The lid of a 41 x 20 mm servo holds the upper shaft ends and bolts to the car by M3 screws at (±24, ±5), 0.5 mm out at worst; in mm from the middle of the gear deck, a step 39.5 x 18.5 and 1 high with a 0.8 O-ring round its foot, M2 threads wait at (±18.2, ±7.7) for screws 12 long with 3 mm heads. A 10 mm bearing at (10.7, 0) has its top at z 10.55, with a 0.8 O-ring above it on a 6 mm shaft, and presses with 179 N; a 1.5 pin at (0.35, -0.36) ends at 10.05, and two at (-13.42, 3.58) and (-7.56, -1.97) end at 10.1 in flanged bushes of 2.02. Under it turn a 17.2 gear round the bearing's axis up to 5.7 and 13.5 wheels round the first and last pins up to 7.8 and 9.2, with a 6.3 wheel round the second pin up to 7.6 and its 3.8 pinion up to 9.2; a motor housing stands 5.9 high on the deck, 18.2 across round (-10.7, 0) and cut flat at x -18.4 and y ±8.9; height is limited to 14.8, tracks are dusty, and 10,000 are needed yearly.

Bearing seat and pin seats must match the shafts below, so they are milled in one set-up. The piece is 6061 bar, black anodised.

Inside, the ceiling is stepped: 8.2 mm high over the lower wheel and 9.5 over the higher one. This keeps the roof thick elsewhere. Side walls are 0.9 mm. A small boss round the long pin's seat is a thrust face, so wheel teeth never touch the ceiling.

The bearing slips into a 10.01 mm seat. The O-ring's gland above it ends at 11.4, higher than the 11.1 mm lid, so a crown 0.6 mm high covers it. On closing, the bearing enters first, then the long pin, then the short ones. The lid is thus lined up before the finest fits meet.

A rim 0.35 mm deep fits round the deck. The ears are 2.5 mm thick, with 4.4 mm holes that allow 0.7 mm of error, and slots open to the ends.

CAD program (build123d, mm):

```python
"""Top cover."""

import math
from collections import namedtuple
from build123d import *

LENGTH, WIDTH, HEIGHT, CORNER = 41, 20, 26.3, 2
SCREW_X, SCREW_Y = 18.2, 7.7
CASE_CLEAR = 2.1
SEAM_BREAK = 0.1
LEAD_IN = 0.2
WIDE_LEAD_IN = 0.3
ROOM_CORNER = 3.2
BOTTOM_H = 4.5
MIDDLE_H = 9.7
DECK_STEP = 1
DECK_INSET = 0.75
HOUSING_H = 6.9
RIM_H, TOP_CHAMFER, CROWN_D, CROWN_H, CROWN_CHAMFER = 0.35, 1.5, 12.4, 0.6, 0.3
DECK_ROOM, DECK_ROOM_H = (19.55, 9.1, 23.8), 6.2
WHEEL_ROOM, WHEEL_GAP, GEAR_POCKET_END = (19.55, 9.1, 22), 0.2, -5
RIM_PLAY, END_PLAY, THRUST_BOSS_D, THRUST_BOSS_H = 0.02, 0.1, 3.2, 0.3
COVER_SEAT_D = 10.01  # 10 G6, a slip fit for the MR106
GLAND_D, GLAND_H, SHAFT_HOLE = 7.4, 0.75, 6.2
SCREW_SEAT_H, SCREW_NOTCH_R = 7.3, 1.7
EAR_SPAN, EAR_Z, EAR_T = 54.5, 2.3, 2.5
EAR_HOLES, EAR_HOLE, EAR_SLOT = (48, 10), 4.4, 3  # standard servo mount, 48 x 10
Stage = namedtuple("Stage", "module pinion wheel")
Bush = namedtuple("Bush", "seat flange_d flange_t depth bore")
STAGE_1 = Stage(0.3, 9, 19)
STAGE_2, STAGE_3, STAGE_4 = Stage(0.3, 10, 43), Stage(0.3, 10, 43), Stage(0.4, 10, 41)
PINION_SHIFT = 0.4
SECOND_FACE = 1.2
THIRD_FACE = 1.7
SECOND_PINION_L = 1.9
THIRD_PINION_L = 5.85
LONG_PIN = 12
SLIP_BORE = 1.52
PRESS_BORE = 1.48
SHORT_BUSH, LONG_BUSH = Bush(2, 2.4, 0.2, 1, SLIP_BORE), Bush(2.5, 3.2, 0.25, 2.2, PRESS_BORE)
BUSH_FLOOR = 0.2
OUTPUT_X, MOTOR_X = 10.7, -11
GEAR_3_ANGLE, GEAR_2_ANGLE = 182, 191.5  # each axis as seen from the next slower one
OUTPUT_GAP = 0.3
HUB_H = 7.75
BEARING_W = 2.5
Z_DECK = BOTTOM_H + MIDDLE_H
Z_DECK_TOP = Z_DECK + DECK_STEP
Z_ROOF = Z_DECK + HOUSING_H
Z_GEARS = Z_ROOF + SHORT_BUSH.flange_t
Z_WHEEL_2 = Z_GEARS + SECOND_PINION_L
Z_GEAR_3 = Z_DECK_TOP + LONG_BUSH.flange_t
Z_WHEEL_3 = Z_GEAR_3 + THIRD_PINION_L
Z_OUTPUT = Z_DECK_TOP + OUTPUT_GAP
Z_UPPER_BEARING = Z_OUTPUT + HUB_H
Z_LONG_PIN = Z_GEAR_3 - LONG_BUSH.depth
COVER_H = HEIGHT - Z_DECK_TOP
CASE_SCREWS = [(i * SCREW_X, j * SCREW_Y) for i, j in ((-1, -1), (1, -1), (1, 1), (-1, 1))]
ON_BASE = (Align.CENTER, Align.CENTER, Align.MIN)


def polar(radius, degrees, centre=(0, 0)):
    return (centre[0] + radius * math.cos(math.radians(degrees)), centre[1] + radius * math.sin(math.radians(degrees)))


def direction(start, end):
    return math.degrees(math.atan2(end[1] - start[1], end[0] - start[0]))


def centre_distance(stage):
    return stage.module * ((stage.wheel + stage.pinion) / 2 + PINION_SHIFT)


def wheel_d(stage):
    return stage.module * (stage.wheel + 2)


OUTPUT_AT, MOTOR_AT = (OUTPUT_X, 0), (MOTOR_X, 0)
GEAR_3_AT = polar(centre_distance(STAGE_4), GEAR_3_ANGLE, OUTPUT_AT)
GEAR_2_AT = polar(centre_distance(STAGE_3), GEAR_2_ANGLE, GEAR_3_AT)
BASE, FIRST, SECOND = math.dist(MOTOR_AT, GEAR_2_AT), centre_distance(STAGE_1), centre_distance(STAGE_2)
APEX = math.degrees(math.acos((BASE**2 + FIRST**2 - SECOND**2) / (2 * BASE * FIRST)))
GEAR_1_AT = polar(FIRST, direction(MOTOR_AT, GEAR_2_AT) + APEX, MOTOR_AT)
ROOF_GEARS = (GEAR_1_AT, GEAR_2_AT)


def room_corners(size, grow=0):
    x, y, corner = size[0] + grow, size[1] + grow, size[2] + grow * math.sqrt(2)
    half = [(x, x - corner), (x, corner - x), (corner - y, y), (y - corner, y)]
    return half + [(-u, -v) for u, v in half]


def room(size, grow=0):
    """An oblong whose corners are cut off to leave metal round the case screws."""
    with BuildSketch(mode=Mode.PRIVATE) as outline:
        Polygon(*room_corners(size, grow), align=None)
        fillet(outline.vertices(), ROOM_CORNER + grow)
    return outline.sketch


def footprint(inset=0):
    with BuildSketch(mode=Mode.PRIVATE) as outline:
        RectangleRounded(LENGTH - 2 * inset, WIDTH - 2 * inset, CORNER - inset)
    return outline.sketch


def level(z):
    return Plane.XY.offset(z)


def lead_in(place, z, diameter, size, opens=1):
    """The chamfer at the mouth of a hole that opens upward (1) or downward (-1) at z, to be cut away."""
    with BuildPart(mode=Mode.PRIVATE) as cone:
        with Locations(Plane((*place, z), z_dir=(0, 0, -opens))):
            Cone(diameter / 2 + size, diameter / 2, size, align=ON_BASE)
    return cone.part


def motor_end_room():
    with BuildSketch(mode=Mode.PRIVATE) as outline:
        add(room(WHEEL_ROOM))
        with Locations((GEAR_POCKET_END, 0)):
            Rectangle(LENGTH, WIDTH, align=(Align.MAX, Align.CENTER), mode=Mode.INTERSECT)
        fillet(outline.vertices().group_by(Axis.X)[-1], ROOM_CORNER)
    return outline.sketch


def gear_pocket():
    """The top cover's room for gear 1 and wheel 2."""
    with BuildSketch(mode=Mode.PRIVATE) as pocket:
        add(motor_end_room())
        with Locations(GEAR_2_AT):
            Circle(wheel_d(STAGE_2) / 2 + WHEEL_GAP)
    return pocket.sketch


THRUST_FACE_H = Z_WHEEL_3 + THIRD_FACE + END_PLAY - Z_DECK_TOP
WHEEL_ROOM_H = THRUST_FACE_H + THRUST_BOSS_H
COVER_BUSH_H = Z_WHEEL_2 + SECOND_FACE + END_PLAY - Z_DECK_TOP
GEAR_POCKET_H = COVER_BUSH_H + SHORT_BUSH.flange_t
BUSH_SEAT_H = COVER_BUSH_H + SHORT_BUSH.depth + BUSH_FLOOR + END_PLAY
PIN_SEAT_H = Z_LONG_PIN + LONG_PIN + 2 * END_PLAY - Z_DECK_TOP
BEARING_SEAT_H = Z_UPPER_BEARING + BEARING_W + END_PLAY - Z_DECK_TOP


def ear_plate():
    with BuildSketch(mode=Mode.PRIVATE) as plate:
        RectangleRounded(EAR_SPAN, WIDTH, CORNER)
    return plate.sketch


with BuildPart() as cover:
    extrude(level(-RIM_H) * footprint(), RIM_H + COVER_H)
    chamfer(cover.edges().group_by(Axis.Z)[-1], TOP_CHAMFER)
    with Locations((OUTPUT_X, 0, COVER_H)):
        Cylinder(CROWN_D / 2, CROWN_H, align=ON_BASE)
    chamfer(cover.edges().group_by(Axis.Z)[-1], CROWN_CHAMFER)
    with BuildSketch(level(EAR_Z)):
        add(ear_plate())
        with GridLocations(*EAR_HOLES, 2, 2):
            Circle(EAR_HOLE / 2, mode=Mode.SUBTRACT)
        with GridLocations(EAR_SPAN, EAR_HOLES[1], 2, 2):
            Rectangle(EAR_SPAN - EAR_HOLES[0], EAR_SLOT, mode=Mode.SUBTRACT)
    extrude(amount=EAR_T)
    with BuildSketch(level(SCREW_SEAT_H)):
        with GridLocations(2 * (SCREW_X + CORNER), 2 * (SCREW_Y + CORNER), 2, 2):
            RectangleRounded(2 * (CORNER + SCREW_NOTCH_R), 2 * (CORNER + SCREW_NOTCH_R), SCREW_NOTCH_R)
    extrude(amount=COVER_H, mode=Mode.SUBTRACT)
    # the rim goes round the deck and squeezes the case seal
    extrude(footprint(DECK_INSET - RIM_PLAY), RIM_H, dir=(0, 0, -1), mode=Mode.SUBTRACT)
    extrude(room(DECK_ROOM), DECK_ROOM_H, mode=Mode.SUBTRACT)
    extrude(room(WHEEL_ROOM), WHEEL_ROOM_H, mode=Mode.SUBTRACT)
    # gear 3 has this boss above its hub, and gears 1 and 2 the flanges of two bushes: no teeth reach the ceiling
    with Locations((*GEAR_3_AT, THRUST_FACE_H)):
        Cylinder(THRUST_BOSS_D / 2, THRUST_BOSS_H, align=ON_BASE)
    extrude(gear_pocket(), GEAR_POCKET_H, mode=Mode.SUBTRACT)
    with Locations(*ROOF_GEARS):
        Cylinder(SHORT_BUSH.seat / 2, BUSH_SEAT_H, align=ON_BASE, mode=Mode.SUBTRACT)
    add([lead_in(place, GEAR_POCKET_H, SHORT_BUSH.seat, SEAM_BREAK, -1) for place in ROOF_GEARS], mode=Mode.SUBTRACT)
    with Locations(GEAR_3_AT):
        Cylinder(SLIP_BORE / 2, PIN_SEAT_H, align=ON_BASE, mode=Mode.SUBTRACT)
    add(lead_in(GEAR_3_AT, THRUST_FACE_H, SLIP_BORE, LEAD_IN, -1), mode=Mode.SUBTRACT)
    # the bearing enters first and the long pin next, so the cover is lined up when the short ends reach their bushes
    with Locations(OUTPUT_AT):
        Cylinder(COVER_SEAT_D / 2, BEARING_SEAT_H, align=ON_BASE, mode=Mode.SUBTRACT)
        Cylinder(GLAND_D / 2, BEARING_SEAT_H + GLAND_H, align=ON_BASE, mode=Mode.SUBTRACT)
        Hole(SHAFT_HOLE / 2)
    add(lead_in(OUTPUT_AT, WHEEL_ROOM_H, COVER_SEAT_D, WIDE_LEAD_IN, -1), mode=Mode.SUBTRACT)
    add(lead_in(OUTPUT_AT, BEARING_SEAT_H, GLAND_D, LEAD_IN, -1), mode=Mode.SUBTRACT)
    with Locations(*CASE_SCREWS):
        Hole(CASE_CLEAR / 2)

result = cover.part
```
